- Floor of a wardrobe's hanging and shelf spaces, and roof over its drawers. 15,000 a year; heated bedroom.
- Datum: middle of its front edge, on the underside; x right, y back, z up, mm.
- Side walls at x ±535, with cam bolts at y 51 and 419 and 8 mm dowels at y 83 and 387, all at z 7.5. Cams are 12 deep.
- An upright divider stands on it at x 186.5, held by bolts and dowels at those same y positions; bolts have 8 of thread, dowels enter 11. It brings down 370 N, mostly at its rear corner.
- Below: a rear post with dowels at x 170.5 and 202.5, y 465; a drawer wall at x 0 with a dowel at y 179 and 4 × 45 screws at y 115 and 291.
- Back nailed on at y 474.
- Rubber door buffers stick to the front edge. The upper face is seen when the doors are open.

The 370 N lands between supports, so the deck must pass it on and not carry it as a beam. The post's two dowels straddle the divider's line at the rear. The load goes through the board's thickness there, and 15 mm MDF is enough.

The panel is 1,070 by 474 mm. Its four cams are locked from the underside, in 12 mm pockets that leave 3 mm of board, so the visible floor stays clean at the ends. The divider's bolts enter the upper face in 9 mm pilots.

The two long screws into the drawer wall have to enter from above. Their 4.5 mm holes are countersunk to 8.4 mm, so the heads lie flush under clothes and bags.

The front edge has a 0.5 mm band, which also gives the buffers a smooth surface to stick to. The other edges are hidden. It is sawn, edged and bored.

The part in CadQuery (millimetres):

```python
"""Deck."""

import cadquery as cq

WIDTH, DEPTH = 1103, 498
T = 15
BAND_T = 0.5  # thickness of the band on the sawn edges that are seen or handled
THIN = 3  # backs and drawer bottoms
OVERHANG = 1.5
INNER = WIDTH - 2 * (OVERHANG + T)
WALL = INNER / 2
REAR_Y = DEPTH - THIN
GAP, DOOR_GAP = 2.5, 3
FACE_Y = 4
INSIDE_Y = FACE_Y + T
DOOR_W = (INNER - 2 * GAP - 2 * DOOR_GAP) / 3
BUFFER_H = 2
INNER_Y = INSIDE_Y + BUFFER_H
CROSS_RAIL_T = 18  # also the rear post: thicker, to keep their bolts and dowels away from the rear edges
DIVIDER_X = DOOR_W / 2 + GAP
POST_X = DIVIDER_X + T / 2  # the divider, the rear post, a glide and the back's seam stand in line
PITCH = 32
CAM_POCKET, DOWEL_D, DOWEL_IN = 12, 8, 11
CAM_D, CAM_BACK, BOLT_BORE = 15, 34, 8  # standard 15 mm cam at 34 from the edge, with an 8 mm bore for its bolt
BOLT_PILOT, BOLT_THREAD, DOWEL_L = 5, 8, 30
FIX_Y, SCREW_Y = (72, 440), (136, 312)  # cams; the drawer divider's screws, clear of the runners' screws
CLEARANCE_D = 4.5
SINK_D = 8.4
KEY_Y = (232, 200)  # the drawer divider's lower and upper dowel: it goes in one way up only

# Places along the deck's own depth
bolt_y = [y - INNER_Y for y in FIX_Y]
dowel_y = [bolt_y[0] + PITCH, bolt_y[1] - PITCH]
screw_y = [y - INNER_Y for y in SCREW_Y]
post_y = REAR_Y - CROSS_RAIL_T / 2 - INNER_Y

# A board, cut short of its finished size by its band
deck = cq.Workplane("XY", origin=(0, BAND_T, 0)).box(
    INNER, REAR_Y - INNER_Y - BAND_T, T, centered=(True, False, False)
)

# The ends take the cams, their bolts and the dowels
left_end = cq.Workplane("YZ", origin=(-WALL, 0, T / 2))
cams = (
    cq.Workplane("XY")
    .pushPoints([(CAM_BACK - WALL, y) for y in bolt_y])
    .circle(CAM_D / 2)
    .extrude(CAM_POCKET)
)
bolts = left_end.pushPoints([(y, 0) for y in bolt_y]).circle(BOLT_BORE / 2).extrude(CAM_BACK)
dowels = left_end.pushPoints([(y, 0) for y in dowel_y]).circle(DOWEL_D / 2).extrude(DOWEL_L - DOWEL_IN)
for bores in (cams, bolts, dowels):
    deck = deck.cut(bores).cut(bores.mirror("YZ"))

# The divider's foot: bolt threads and dowels in the upper face
top = cq.Workplane("XY", origin=(0, 0, T))
deck = deck.cut(
    top.pushPoints([(POST_X, y) for y in bolt_y]).circle(BOLT_PILOT / 2).extrude(-(BOLT_THREAD + 1))
).cut(
    top.pushPoints([(POST_X, y) for y in dowel_y]).circle(DOWEL_D / 2).extrude(-(DOWEL_IN + 1))
)

# Dowels of the rear post and the drawer divider in the lower face
deck = deck.cut(
    cq.Workplane("XY")
    .pushPoints(
        [
            (POST_X - PITCH / 2, post_y),
            (POST_X + PITCH / 2, post_y),
            (0, KEY_Y[1] - INNER_Y),
        ]
    )
    .circle(DOWEL_D / 2)
    .extrude(DOWEL_IN + 1)
)

# The drawer divider's screws
deck = (
    deck.copyWorkplane(cq.Workplane("XY", origin=(0, 0, T)))
    .pushPoints([(0, y) for y in screw_y])
    .cskHole(CLEARANCE_D, SINK_D, 90)
)

result = deck
```
